Holds a motor's optical encoder in line with its shaft. Heights count from the bracket's back face, angles from +x.
- Bracket: 12.6 mm bore, 2.0 mm deep down to a bearing; M2 tapped holes at x = ±15 mm. The base must turn at least 2° each way to set the zero.
- An O-ring, 35 mm inside, cord 1 mm, lies round the base on that face.
- Shaft 5.8 mm; a 10 mm shim turns from height 2.3, a 12 mm hub from 2.6, and a glass disc, 25.4 mm across, at 7.0 to 7.5. These heights are for a 0.3 mm shim; it is picked from 0.1 to 0.5 mm, by gauging to the pillar tops, to set the gap between disc and sensor.
- Board: underside at height 9.0, held at radius 15.2 mm by M2 screws at 30°, 150° and 300° and 2 mm dowels, 4.8 mm deep, at 60° and 240°.
- Emitter: can 4.7 mm across, seated at height 2.0, radius 11 mm, 270°; its legs leave outward.
- Loose wires, 0.55 mm thick, rise near 90°, outside radius 15 mm, and must not reach the disc.
- 30,000 a year.

The picked shim takes up errors in the board's height over the bracket, but not its tilt, so foot and pillar tops need to be one machined pair. I die-cast the base in A380, turn its foot and spigot, and mill the pillars to 9.0 mm from that foot.

The plate is 35 mm across, which also seats the O-ring, and 2 mm thick, 0.3 mm under the turning shim. A spigot of 12.57 mm centres it in the bracket. Slots with 1.4 mm between their end centres let it turn 0.7 mm each way at 15 mm radius, or 2.7°.

Five pillars, 4.4 mm at the foot with 1.8° of draft, carry three screws and two dowels. They pass the disc's rim with over 0.4 mm. From 30° to 150° a wall up to height 8.7 mm joins three of them and keeps the wires out, with the board as its roof.

The emitter stands in a nest that ends at height 5.5 mm, 1.5 mm below the disc and open toward the rim for its legs.

CAD program (build123d, mm):

```python
"""Encoder base."""

import math
from build123d import *

CORE_DRAFT = 3
SPIGOT_PLAY = 0.03
DOWEL_D = 2
DOWEL_L = 6
DOWEL_PILOT_D = 1.8
LEAD_IN = 0.3
PITCH = {2: 0.4, 2.5: 0.45}
LIP_D = 12.6
BASE_D, BASE_T, BASE_SPIGOT_L, BASE_HOLE_D, BASE_SCREW_R, BASE_SLOT_L, BASE_SLOT_W = 35, 2, 1.3, 7, 15, 1.4, 2.4
PILLAR_D, PILLAR_R, PILLAR_ANGLES, PILLAR_H, PILLAR_TAP_L, PILLAR_DRAFT = 4.4, 15.2, (30, 150, 300), 9, 4.5, 1.8
BOARD_DOWEL_ANGLES, GUARD_R, GUARD_T, GUARD_H = (60, 240), 14.2, 1.6, 8.7
TRACK_R = 11
EMITTER_D = 4.7
NEST_D = 8
NEST_H = 5.5
NEST_SLOT = 3.2
BOARD_T = 1.2


def tan(degrees):
    return math.tan(math.radians(degrees))


def polar(radius, degrees):
    return radius * math.cos(math.radians(degrees)), radius * math.sin(math.radians(degrees))


BASE_SCREW_AT = [(BASE_SCREW_R, 0), (-BASE_SCREW_R, 0)]
PILLAR_AT = [polar(PILLAR_R, a) for a in PILLAR_ANGLES]
BOARD_DOWEL_AT = [polar(PILLAR_R, a) for a in BOARD_DOWEL_ANGLES]
BOARD_DOWEL_IN = DOWEL_L - BOARD_T
DOWN = (Align.CENTER, Align.CENTER, Align.MAX)


def outline(*corners, on=Plane.XY):
    """A closed sketch through corners (u, v), or (u, v, radius) where they are rounded."""
    with BuildSketch(on) as sketch:
        Polygon(*[c[:2] for c in corners], align=None)
        for u, v, radius in (c for c in corners if len(c) == 3):
            fillet(sketch.vertices().sort_by_distance((u, v, 0))[0], radius)
    return sketch.sketch


def half_section(*corners):
    """The sketch of a revolve about z, from corners (r, z)."""
    return outline(*corners, on=Plane.XZ)


def blind_thread(places, d, depth):
    """Tapped holes that run in -z of their places, with the tap drill 1.7 pitches deeper."""
    with Locations(*places):
        Cylinder(d / 2, depth, align=DOWN, mode=Mode.SUBTRACT)
        Cylinder((d - PITCH[d]) / 2, depth + 1.7 * PITCH[d], align=DOWN, mode=Mode.SUBTRACT)


def dowel_seats(places, depth):
    """Reamed holes that run in -z of their places; the dowel stops where the reamer did, and the drill goes 1 deeper."""
    with Locations(*places):
        Cylinder(DOWEL_D / 2, depth, align=DOWN, mode=Mode.SUBTRACT)
        Cylinder(DOWEL_PILOT_D / 2, depth + 1, align=DOWN, mode=Mode.SUBTRACT)


def encoder_base_body():
    spigot = (LIP_D - SPIGOT_PLAY) / 2
    with BuildPart() as base:
        revolve(half_section((BASE_HOLE_D / 2, -BASE_SPIGOT_L), (spigot - LEAD_IN, -BASE_SPIGOT_L), (spigot, LEAD_IN - BASE_SPIGOT_L), (spigot, 0),
                             (BASE_D / 2, 0), (BASE_D / 2, BASE_T), (BASE_HOLE_D / 2, BASE_T)))
        with BuildSketch(Plane.XY.offset(BASE_T)):
            with Locations(*PILLAR_AT, *BOARD_DOWEL_AT):
                Circle(PILLAR_D / 2)
        extrude(amount=PILLAR_H - BASE_T, taper=PILLAR_DRAFT)
        # guard wall between the disc and the lead, from pillar to pillar; the board is its roof
        inner, outer, lean = GUARD_R - GUARD_T / 2, GUARD_R + GUARD_T / 2, (GUARD_H - BASE_T) * tan(PILLAR_DRAFT)
        guard = half_section((inner - 0.5, BASE_T), (inner, BASE_T + 0.5), (inner + lean, GUARD_H), (outer - lean, GUARD_H), (outer, BASE_T + 0.5), (outer + 0.5, BASE_T))
        revolve(Rot(0, 0, PILLAR_ANGLES[0]) * guard, revolution_arc=PILLAR_ANGLES[1] - PILLAR_ANGLES[0])
        # nest of the emitter, open toward the rim for its legs
        with BuildSketch(Plane.XY.offset(BASE_T)):
            with Locations((0, -TRACK_R)):
                Circle(NEST_D / 2)
        extrude(amount=NEST_H - BASE_T, taper=CORE_DRAFT)
        fillet(base.edges(Select.LAST).group_by(Axis.Z)[0], 0.5)
        with BuildSketch(Plane.XY.offset(BASE_T)):
            with Locations((0, -TRACK_R)):
                Circle(EMITTER_D / 2 + 0.05)
                Rectangle(NEST_SLOT, NEST_D / 2 + 1, align=(Align.CENTER, Align.MAX))
        extrude(amount=NEST_H, taper=-CORE_DRAFT, mode=Mode.SUBTRACT)
    return base.part


with BuildPart() as base:
    add(encoder_base_body())
    # slots let the base turn a little, to set the encoder's zero
    with BuildSketch():
        with Locations(*BASE_SCREW_AT):
            SlotCenterToCenter(BASE_SLOT_L, BASE_SLOT_W, rotation=90)
    extrude(amount=BASE_T, mode=Mode.SUBTRACT)
    blind_thread([(x, y, PILLAR_H) for x, y in PILLAR_AT], 2, PILLAR_TAP_L)
    dowel_seats([(x, y, PILLAR_H) for x, y in BOARD_DOWEL_AT], BOARD_DOWEL_IN)

result = base.part
```
